On top of a servomotor sits a sealed housing where the power cable's socket meets the motor's leads. Datum: the middle of its foot; x points to the shaft end, z up.

- Motor: flat seat from x -23 to 23; M4 threads at (±13, ±14); 3 mm pins at (-14.5, -6.5) and (14.5, 6.5); a 21 mm opening at (-2, 0).
- Lead connector through that opening, with M3 screws at (-2, ±13.5).
- Power socket facing -x: tail 25 across and 12 long, with an O-ring; collar 32.5; locked by an M4 set screw 4.5 from the collar.
- Earth lug on an M4 screw; this part carries the fault current to the motor.
- Lid: joint sloped 30 degrees, high at -x, through z = 25; M4 screws at (0, ±25) in bushes 7 x 12.
- Another socket starts at y = 33.
- IP65. 3,000 a year.

Die-cast A380 gives a conducting box with its bosses in one shot; a slide in the die forms the socket's boss.

- It is 62 square, with walls of about 3 to 4.5 mm after draft and a 4 mm floor. The side toward the other socket ends at y = 31.
- The sloped joint leaves a tall wall for the socket, and a low one opposite that opens the floor to hand and screwdriver.
- The boss is 35 across and 12 long. A 3.5 mm wall alone couldn't guide a 12 mm tail. Its bore is reamed to 25 for the O-ring.
- The foot stays unpainted and seats metal to metal, so earth needs no strap. An O-ring groove of 39 x 40 encloses every screw, pin and opening in the floor.
- The earth screw has its own boss, which stands 6 above the floor.
- The lid's screws have level seats at z = 19.5 for their bushes, with 8.5 mm of thread below. They stand outside the foot's seal.

CAD program (CadQuery, mm):

```python
"""Connector box. Its bare foot seats metal to metal on the rear housing, and carries the protective earth."""

from math import radians, sqrt, tan
import cadquery as cq

PIN_D = 3
PIN_LOOSE = PIN_D + 0.2
STOCK = 0.5  # on the faces of castings that are machined
LEAD_IN, HOLE_CHAMFER = 0.5, 0.3
GLAND_DEPTH = 1.15
GLAND_W = 2
ROOM_DRAFT = 1.5
BOX = 62
BOX_H = 45
BOX_DRAFT = 0.7
BOX_WALL = 3.5
BOX_FLOOR = 4
FOOT_H, FOOT_R = 5.5, 3
SCALLOP, SCALLOP_R = 9, 5
JOINT_H, JOINT_ANGLE = 25, 30
LID_SCREW_Y = 25
LID_BOSS_D = 13
LID_THREAD_END = 11
BUSH, BUSH_SEAT, BUSH_HOLE = (4.2, 7, 12), 19.5, 7.1  # round each lid screw, between level seats; it locates the lid and sets the gap
BOSS_D, BOSS_L, BOSS_H = 35, 12, 27
ENTRY_D = 25
LOCK_AT = 4.5
BOX_SCREWS = (26, 28)  # pitch along and across
BOX_PINS = [(-14.5, -6.5), (14.5, 6.5)]
BOX_SEAL, BOX_SEAL_R = (39, 40), 6  # middle of the O-ring's groove under the box
M4_HOLE = 4.5
EARTH, EARTH_BOSS_D, EARTH_H = (15, -2), 9, 10
HEADER_X = -2
HEADER_HOLE = 21
HEADER_SCREWS = 27


def slope(angle):
    return tan(radians(angle))


def grid(along, across):
    return [(i * along / 2, j * across / 2) for i, j in ((-1, -1), (1, -1), (1, 1), (-1, 1))]


LID_SCREWS = [(0, -LID_SCREW_Y), (0, LID_SCREW_Y)]
HEADER_EARS = [(HEADER_X, -HEADER_SCREWS / 2), (HEADER_X, HEADER_SCREWS / 2)]
BOSS_END = -BOX / 2 - BOSS_L


def rounded_rect(width, height, radius):
    return cq.Sketch().rect(width, height).vertices().fillet(radius)


def box_room_outline(z):
    """Inside of the box and its lid at that height, with bosses for the lid's screws."""
    inset = (BOX_H - z) * slope(ROOM_DRAFT)
    half = BOX / 2 - BOX_WALL
    flat = half - SCALLOP
    edge_r, recess_r = 2, SCALLOP_R + 1

    # centres of the rounded corners, which stay in place as the room narrows
    far, near, recess = half - edge_r, flat - edge_r, flat + recess_r
    reach = LID_BOSS_D / 2 + edge_r
    rise = far - LID_SCREW_Y
    beside = sqrt(reach**2 - rise**2)

    side, arm = half - inset, flat - inset
    r, hollow_r = edge_r - inset, recess_r + inset
    boss_r = LID_BOSS_D / 2 + inset
    touch_x, touch_y = beside * boss_r / reach, LID_SCREW_Y + rise * boss_r / reach

    wire = cq.Workplane("XY", origin=(0, 0, z)).moveTo(-side, -near)
    for s in (1, -1):
        wire = (
            wire.lineTo(-s * side, s * near)
            .radiusArc((-s * far, s * arm), r)
            .lineTo(-s * recess, s * arm)
            .radiusArc((-s * arm, s * recess), -hollow_r)
            .lineTo(-s * arm, s * far)
            .radiusArc((-s * near, s * side), r)
            .lineTo(-s * beside, s * side)
            .radiusArc((-s * touch_x, s * touch_y), r)
            .threePointArc((0, s * (LID_SCREW_Y - boss_r)), (s * touch_x, s * touch_y))
            .radiusArc((s * beside, s * side), r)
            .lineTo(s * near, s * side)
            .radiusArc((s * arm, s * far), r)
            .lineTo(s * arm, s * recess)
            .radiusArc((s * recess, s * arm), -hollow_r)
            .lineTo(s * far, s * arm)
            .radiusArc((s * side, s * near), r)
        )
    return wire.close().val()


def box_block():
    """Box and lid in one, with scalloped corners above the foot."""
    scallops = (
        cq.Workplane("XY", origin=(0, 0, FOOT_H))
        .pushPoints(grid(BOX, BOX))
        .placeSketch(rounded_rect(2 * SCALLOP, 2 * SCALLOP, SCALLOP_R))
        .extrude(BOX_H, taper=-BOX_DRAFT)
    )
    return (
        cq.Workplane("XY", origin=(0, 0, -STOCK))
        .placeSketch(rounded_rect(BOX, BOX, FOOT_R))
        .extrude(BOX_H + STOCK, taper=BOX_DRAFT)
        .cut(scallops)
    )


def box_room():
    """A cored pocket with draft and a rounded floor."""
    core = cq.Solid.makeLoft([box_room_outline(BOX_H), box_room_outline(BOX_FLOOR)], True)
    return cq.Workplane(obj=core).faces("<Z").edges().fillet(0.8)


def connector_box_casting():
    """Origin under the middle of the foot, where it is parted."""
    length = BOSS_L + 1 + STOCK
    boss = cq.Solid.makeCone(
        BOSS_D / 2,
        BOSS_D / 2 - length * slope(1.5),
        length,
        cq.Vector(1 - BOX / 2, 0, BOSS_H),
        cq.Vector(-1, 0, 0),
    )
    casting = box_block().union(boss).cut(box_room())

    # hollows in the bosses of the lid's screws, from below
    depth = LID_THREAD_END + STOCK
    for x, y in LID_SCREWS:
        casting = casting.cut(
            cq.Solid.makeCone(5.8 / 2, 5.8 / 2 - depth * slope(2.5), depth, cq.Vector(x, y, -STOCK))
        )

    earth_boss = cq.Solid.makeCone(
        EARTH_BOSS_D / 2 + 0.3, EARTH_BOSS_D / 2, EARTH_H - BOX_FLOOR, cq.Vector(*EARTH, BOX_FLOOR)
    )
    return (
        casting.union(earth_boss)
        .edges(cq.selectors.NearestToPointSelector((*EARTH, BOX_FLOOR)))
        .fillet(0.8)
    )


def face_groove():
    """The O-ring's groove under the box."""
    length, width = BOX_SEAL
    inner = (
        cq.Workplane("XY")
        .placeSketch(rounded_rect(length - GLAND_W, width - GLAND_W, BOX_SEAL_R - GLAND_W / 2))
        .extrude(GLAND_DEPTH)
    )
    return (
        cq.Workplane("XY")
        .placeSketch(rounded_rect(length + GLAND_W, width + GLAND_W, BOX_SEAL_R + GLAND_W / 2))
        .extrude(GLAND_DEPTH)
        .cut(inner)
    )


# machined faces: the foot, the slanted joint between box and lid, and the end of the socket's boss
machined = (
    cq.Workplane("XZ")
    .polyline(
        [
            (BOSS_END, 0),
            (BOX / 2, 0),
            (BOX / 2, JOINT_H - BOX / 2 * slope(JOINT_ANGLE)),
            (BOSS_END, JOINT_H - BOSS_END * slope(JOINT_ANGLE)),
        ]
    )
    .close()
    .extrude(BOX, both=True)
)
box = connector_box_casting().intersect(machined)

# the power socket's bore and its set screw
box = box.cut(cq.Workplane("YZ", origin=(BOSS_END, 0, BOSS_H)).circle(ENTRY_D / 2).extrude(BOSS_L + 2 * BOX_WALL))
box = box.cut(
    cq.Solid.makeCone(
        ENTRY_D / 2 + LEAD_IN, ENTRY_D / 2, LEAD_IN, cq.Vector(BOSS_END, 0, BOSS_H), cq.Vector(1, 0, 0)
    )
)
box = box.cut(cq.Workplane("XZ", origin=(BOSS_END + LOCK_AT, 0, BOSS_H)).circle(4 / 2).extrude(-BOSS_D))

# the floor
box = box.cut(face_groove())
for d, spots in (
    (M4_HOLE, grid(*BOX_SCREWS)),
    (HEADER_HOLE, [(HEADER_X, 0)]),
    (3, HEADER_EARS),
    (4, [EARTH]),
    (PIN_LOOSE, BOX_PINS),
):
    box = box.cut(cq.Workplane("XY").pushPoints(spots).circle(d / 2).extrude(EARTH_H))
for x, y in BOX_PINS:
    box = box.cut(
        cq.Solid.makeCone(PIN_LOOSE / 2 + HOLE_CHAMFER, PIN_LOOSE / 2, HOLE_CHAMFER, cq.Vector(x, y, 0))
    )

# the lid's screws: a level seat for the bush, then the thread
lid_screws = cq.Workplane("XY", origin=(0, 0, BUSH_SEAT)).pushPoints(LID_SCREWS)
box = box.cut(lid_screws.circle(BUSH_HOLE / 2).extrude(BUSH[2]))
lid_threads = cq.Workplane("XY", origin=(0, 0, LID_THREAD_END)).pushPoints(LID_SCREWS)
box = box.cut(lid_threads.circle(4 / 2).extrude(BUSH_SEAT - LID_THREAD_END))

result = box
```
